The travel motor of a rail robot hangs under its frame and drives an axle by roller chain. This part holds the motor. The datum is the motor's axis at its mounting face.
- Motor: 60 mm body behind the face, 40 mm pilot, four M5 holes on a 52 mm circle.
- Frame: a flat steel plate whose underside is 43.3 mm above the axis, tapped M8 at 24 and 52 mm behind the face, 45 mm to either side.
- The chain runs level and sideways, 30 mm in front of the face, and pulls with up to 1,050 N. Its sprocket has a pitch radius of 30.4 mm; the upper or the lower strand pulls, depending on the direction of travel.
- The chain is 457 mm long. Its slack must be taken up on the spot until it has stretched by 2%.
- Damp air, 50 a year.

Two flat faces at right angles are asked for, one for the motor and one for the frame, so a single bend does it. I use 5 mm S235, laser-cut, folded and zinc plated.

The upright leg has a 40.3 mm hole for the pilot and four 5.5 mm holes. The top leg runs 66 mm back over the motor. At 124 mm wide it puts the M8 bolts beside the 60 mm body, where a key reaches them from below. Chain pull is worst in the lower strand, 43.3 + 30.4 = 73.7 mm under the frame: 1,050 x 0.0737 = 77 N m, or about 860 N up and down across the 90 mm between the bolt rows.

The frame holes are slots, 9 mm wide with 10 mm between end centres, lying along the chain. A 2% stretch is 9.1 mm of chain, which needs 4.6 mm more centre distance. The slots give 5 mm each way from the middle.

The model, in OpenSCAD:

```openscad
// Motor bracket.
// Origin on the motor's axis, at its face. The slots tension the chain.

$fn = 96;
eps = 0.01;

BLOCK_H = 33.3;
MOTOR_PILOT = 40;
MOTOR_PCD = 52;
BRACKET_T = 5;
BRACKET_W = 124;
BRACKET_L = 66;
BRACKET_BOLTS = [for (x = [-24, -52], y = [-45, 45]) [x, y]];
PAD_T = 10;
CLEAR_5 = 5.5;
CLEAR_8 = 9;

bend_r = 6;      // inside of the fold
drop = 36;       // from the motor's axis to the lower edge
slot_travel = 10;
under = BLOCK_H + PAD_T - BRACKET_T;

function arc(centre, r, from, to, steps = $fn / 4) =
    [for (k = [0 : steps])
        let (a = from + (to - from) * k / steps)
        centre + r * [cos(a), sin(a)]];

// The section of the folded strip.
module strip() {
    centre = [-bend_r, under - bend_r];
    polygon(concat(
        [[BRACKET_T, -drop]],
        arc(centre, bend_r + BRACKET_T, 0, 90),
        [[-BRACKET_L, under + BRACKET_T], [-BRACKET_L, under]],
        arc(centre, bend_r, 90, 0),
        [[0, -drop]]
    ));
}

module motor_holes() {
    rotate([0, 90, 0])
        translate([0, 0, -eps])
            cylinder(h = BRACKET_T + 2 * eps, d = MOTOR_PILOT + 0.3);

    for (a = [45 : 90 : 315])
        translate([-eps, MOTOR_PCD / 2 * cos(a), MOTOR_PCD / 2 * sin(a)])
            rotate([0, 90, 0])
                cylinder(h = BRACKET_T + 2 * eps, d = CLEAR_5);
}

module slot() {
    hull()
        for (y = [-slot_travel / 2, slot_travel / 2])
            translate([0, y, -eps])
                cylinder(h = BRACKET_T + 2 * eps, d = CLEAR_8);
}

module motor_bracket() {
    difference() {
        rotate([90, 0, 0])
            linear_extrude(height = BRACKET_W, center = true)
                strip();

        motor_holes();

        for (p = BRACKET_BOLTS)
            translate([p[0], p[1], under])
                slot();
    }
}

motor_bracket();
```
